This shaft carries and turns one arm of a toy robot. Distances run outward from the inner face of the inner bearing.

- Two bronze bushes, bore 4.06 mm, at 0 to 4 mm and 10 to 14 mm.
- A slipping clutch between them, at 4.2 to 9.8 mm, has a hexagonal bore 4.95 mm across flats and drives the shaft.
- A loose flange with a 4.2 mm hole surrounds the shaft from 15.3 to 22.4 mm.
- The arm's bore runs from 22.7 to 40.7 mm. It is 3.95 mm in diameter with a flat 1.55 mm from the axis. Beyond it is a 10.3 mm pocket, free up to 44.8 mm. From there to 46.7 mm a hollow cap leaves a room 7.6 mm in diameter.
- Torque is up to 0.58 N m either way. Lifting the robot by the arm bends the shaft by up to 1.7 N m between the outer bush and the arm.
- The arm must not pull off, but must come off for service.
- 40,000 a year.

Bending decides the diameter. The lift's 1.7 N m gives about 270 MPa in a 4 mm round and 320 MPa at the flat. Hardened steel carries that, so the bushes' size can stand.

The hexagon is wider than the shaft. Turning it from hexagon bar would waste over a third of the metal, so at 40,000 a year I head it on a wire blank of 23MnB4. It is 5 mm across flats and 5.6 mm long. The clutch presses on to it, and between the bushes it also takes the end thrust, with 0.2 mm of play each side.

The flat is milled over the arm's full 18 mm, because the softer arm needs the length. Outside it a rolled M3 end, 5.7 mm long, takes a lock nut that holds the arm and can be undone. The shaft is hardened, tempered and ground so that the journals run well in bronze.

The model, in FreeCAD:

```python
"""Shoulder shaft. x runs outward from its inner end, which stands 0.5 mm out of the inner bush, so x is 0.5 mm more than the brief's distances."""

import math
import FreeCAD as App
import Part
from FreeCAD import Vector

AXLE = 4.0
SHAFT_FLAT = 1.55  # from the axis of a 4 mm shaft
LEVEL = 3.8
END_PLAY = 0.2
CLUTCH_HEX = 5.0
CLUTCH_FROM = 1.2
CLUTCH_L = 6.8
LID_X = 51.8
CASE_X = LID_X - 3 * LEVEL - 1.8
BARREL_X = (63.3, 88.0)
ARM_SHAFT = (CASE_X + 1.5, LID_X - END_PLAY - CLUTCH_L, BARREL_X[0], 81.3)
ARM_THREAD, ARM_STUD = 3.0, 5.7  # the hexagon inside and an M3 lock nut outside hold each arm on
X_AXIS = Vector(1, 0, 0)


def turned(*steps):
    """A solid of revolution through steps (diameter, place on the axis)."""
    pieces = []
    for (d0, a), (d1, b) in zip(steps, steps[1:]):
        base = Vector(a, 0, 0)
        if d0 == d1:
            pieces.append(Part.makeCylinder(d0 / 2, b - a, base, X_AXIS))
        else:
            pieces.append(Part.makeCone(d0 / 2, d1 / 2, b - a, base, X_AXIS))
    return pieces[0].fuse(pieces[1:])


def hexagon(flats, a, b):
    """It has a corner on the y axis."""
    radius = flats / math.sqrt(3)
    angles = [math.radians(60 * k) for k in range(6)]
    points = [Vector(a, radius * math.cos(t), radius * math.sin(t)) for t in angles]
    return Part.Face(Part.makePolygon(points + points[:1])).extrude(Vector(b - a, 0, 0))


SHAFT_CHAMFER = 0.3


def collar_profile(start, length=CLUTCH_L - CLUTCH_FROM):
    """The round that a shaft's hexagon lies in; its corners are chamfered at both ends."""
    end, corners = start + length, 5.8
    return [(CLUTCH_HEX - 0.2, start), (corners, start + 0.5), (corners, end - 0.5), (CLUTCH_HEX - 0.2, end)]


def shaft_collar(start, length=CLUTCH_L - CLUTCH_FROM):
    return turned(*collar_profile(start, length)).common(hexagon(CLUTCH_HEX, start - 1, start + length + 1))


_, collar, shoulder, end = (x - ARM_SHAFT[0] for x in ARM_SHAFT)
part = turned((AXLE - 2 * SHAFT_CHAMFER, 0), (AXLE, SHAFT_CHAMFER), (AXLE, end))
part = part.fuse(shaft_collar(collar))
part = part.cut(Part.makeBox(end + 1 - shoulder, 3 - SHAFT_FLAT, 6, Vector(shoulder, SHAFT_FLAT, -3)))
part = part.fuse(turned((ARM_THREAD, end), (ARM_THREAD, end + ARM_STUD - 0.4), (ARM_THREAD - 0.8, end + ARM_STUD)))

result = part.removeSplitter()
Part.show(result)
```
